A small rover digs dry sand with this left-hand scoop, one a year. Datum: hinge axis at the scoop's middle; u forward, v up, w outward, mm.
- Load: 0.3 kg of sand, about 190 cm³. The lip meets 39 N when digging, 69 N from a stone at worst, and must reach about 100 from the hinge.
- Hinge: a sleeve 9.95 across, free from w −31.4 to 41.4, with two flanged bushes, 12 outside and 10 long, flanges 1 thick.
- Lift rod: its eye, 16 across and 7 wide, sits on the sleeve at w −4.8. With the scoop rolled back, the 5 mm rod crosses its upper corner.
- Tilt rod: a 5 mm pin, 25 from the hinge, leaning 30° forward of upright. Its eye runs outside w 41; its lock nut lies inside w 24. It pushes 80 N.
- The scoop turns through 106°.

A rod and a nut need room in the scoop's upper back without letting sand out. Walled hollows do that, and printing in PA12 powder makes them in one piece with bucket, lugs and horn.

The bucket is 80 mm wide with 2.5 mm walls and holds roughly the volume asked, less the hollows. Its lip is bevelled on top over 8 mm, down to about 0.8 mm, so that it cuts in.

Two lugs carry the bushes: 10 mm wide inside, 16 mm outside. Between them the lift rod's eye has free room, and a 9 mm wide hollow takes the rod when the scoop is rolled back. A second hollow, 14 mm across, holds the lock nut.

The horn is 16 × 13 mm. An 80 N push, 16 mm from the lug's edge, bends it to about 3 MPa, against roughly 45 for the nylon. A stone asks more: 69 N at the lip, 100 mm from the hinge, puts up to 280 N across the pin and about 10 MPa on the horn, which still holds. Bush seats and pin hole are reamed after printing.

The model, in CadQuery:

```python
"""Left scoop: the right one mirrored. x is the brief's u and y its v, but z of the finished part runs inward, so w is -z."""

from math import cos, radians, sin
import cadquery as cq

UP = cq.Vector(0, 0, 1)
SCOOP_X, SCOOP_W, SCOOP_WALL, SCOOP_BEND = 149.8, 80, 2.5, 2
SCOOP_LINE = [(31, 24), (9, 21), (10, -41), (68, -74)]
LUG_W, LUG_R, LUG_INSET, HORN_W, HORN_L, HORN_LEAN, HORN_R, HORN_PAD = 10, 9, 10, 16, 25, 30, 6.5, 0.7
NUT_ROOM_D, NUT_ROOM_L, ROD_ROOM_W, ROD_ROOM_ANGLE, ROD_ROOM_DEEP = 14, 16, 9, 40, 3.5  # hollows in the scoop's back for the horn's nut and the lift rod
SCOOP_BUSH = 12
LIFT_X = 145
PIN_D = 5
HORN = (HORN_L * sin(radians(HORN_LEAN)), HORN_L * cos(radians(HORN_LEAN)))


def level(z):
    """A workplane at height z."""
    return cq.Workplane("XY", origin=(0, 0, z))


def beside(line, t):
    """The line moved t to its right, with mitred corners."""
    points = [cq.Vector(p) for p in line]
    rights = [(b - a).normalized().cross(UP) for a, b in zip(points, points[1:])]
    mitres = [(m + n) * (1 / (1 + m.dot(n))) for m, n in zip(rights, rights[1:])]
    return [p + n * t for p, n in zip(points, [rights[0], *mitres, rights[-1]])]


def folded(line, t, r, width):
    """A folded sheet, centred on z = 0: t thick to the right of line, with right-hand bends of inside radius r."""
    near, far = [cq.Vector(p) for p in line], beside(line, t)
    sheet = level(-width / 2).polyline(far + near[::-1]).close().extrude(width)
    for corner, other in zip(near[1:-1], far[1:-1]):
        sheet = sheet.edges(cq.selectors.NearestToPointSelector(corner.toTuple())).fillet(r + t)
        sheet = sheet.edges(cq.selectors.NearestToPointSelector(other.toTuple())).fillet(r)
    return sheet


def rod_room(z):
    """The outline of the lift rod's hollow, at height z."""
    return (
        level(z)
        .transformed(rotate=(0, 0, ROD_ROOM_ANGLE))
        .center(HORN_L, HORN_L / 2 - ROD_ROOM_DEEP)
        .rect(2 * HORN_L, HORN_L)
    )


def lug(z, width):
    """A hinge lug that widens towards the scoop's back."""
    web = SCOOP_LINE[1][0] + SCOOP_WALL / 2
    return (
        level(z)
        .moveTo(0, LUG_R)
        .threePointArc((-LUG_R, 0), (0, -LUG_R))
        .lineTo(web, -2 * LUG_R)
        .lineTo(web, 2 * LUG_R)
        .close()
        .extrude(width)
    )


def make_right_scoop():
    """x runs forward from the hinge, y up, z outward from the scoop's middle."""
    half, (top, back, heel, lip) = SCOOP_W / 2, SCOOP_LINE
    cheek = beside(SCOOP_LINE[::-1], SCOOP_WALL / 2)
    scoop = folded(SCOOP_LINE[::-1], SCOOP_WALL, SCOOP_BEND, SCOOP_W)
    for z in (half - SCOOP_WALL, -half):
        scoop = scoop.union(level(z).polyline(cheek).close().extrude(SCOOP_WALL))

    # The lip is bevelled on top
    floor = cq.Plane(origin=(*lip, SCOOP_WALL - half), xDir=cq.Vector(heel) - cq.Vector(lip), normal=UP)
    scoop = scoop.cut(
        cq.Workplane(floor)
        .polyline([(-1, -0.6), (8, -SCOOP_WALL), (8, -2 * SCOOP_WALL), (-1, -2 * SCOOP_WALL)])
        .close()
        .extrude(SCOOP_W - 2 * SCOOP_WALL)
    )

    # Walled hollows in the upper corner, for the lift rod when the scoop is rolled back and for the horn's nut
    inside = level(-half).polyline(cheek).close().extrude(SCOOP_W)
    start = LIFT_X - SCOOP_X - ROD_ROOM_W / 2
    walls = rod_room(start - SCOOP_WALL).offset2D(SCOOP_WALL).extrude(ROD_ROOM_W + 2 * SCOOP_WALL)
    scoop = scoop.union(walls.intersect(inside)).cut(rod_room(start).extrude(ROD_ROOM_W))
    start = half - HORN_W - NUT_ROOM_L
    walls = (
        level(start - SCOOP_WALL)
        .pushPoints([HORN])
        .circle(NUT_ROOM_D / 2 + SCOOP_WALL)
        .extrude(NUT_ROOM_L + 2 * SCOOP_WALL)
    )
    nut_room = level(start).pushPoints([HORN]).circle(NUT_ROOM_D / 2).extrude(NUT_ROOM_L)
    scoop = scoop.union(walls.intersect(inside)).cut(nut_room)

    # Hinge lugs and the horn for the tilt rod
    horn = (
        level(half - HORN_W)
        .pushPoints([(HORN[0] / 2, HORN[1] / 2)])
        .slot2D(HORN_L + 2 * HORN_R, 2 * HORN_R, 90 - HORN_LEAN)
        .extrude(HORN_W)
    )
    return (
        scoop.union(lug(LUG_INSET - half, LUG_W))
        .union(lug(half - HORN_W, HORN_W))
        .union(horn)
        .union(level(half).pushPoints([HORN]).circle(9 / 2).extrude(HORN_PAD))
        .cut(level(-half).circle(SCOOP_BUSH / 2).extrude(SCOOP_W))
        .cut(level(half - HORN_W).pushPoints([HORN]).circle(PIN_D / 2).extrude(HORN_W + HORN_PAD))
    )


result = make_right_scoop().mirror("XY")
```
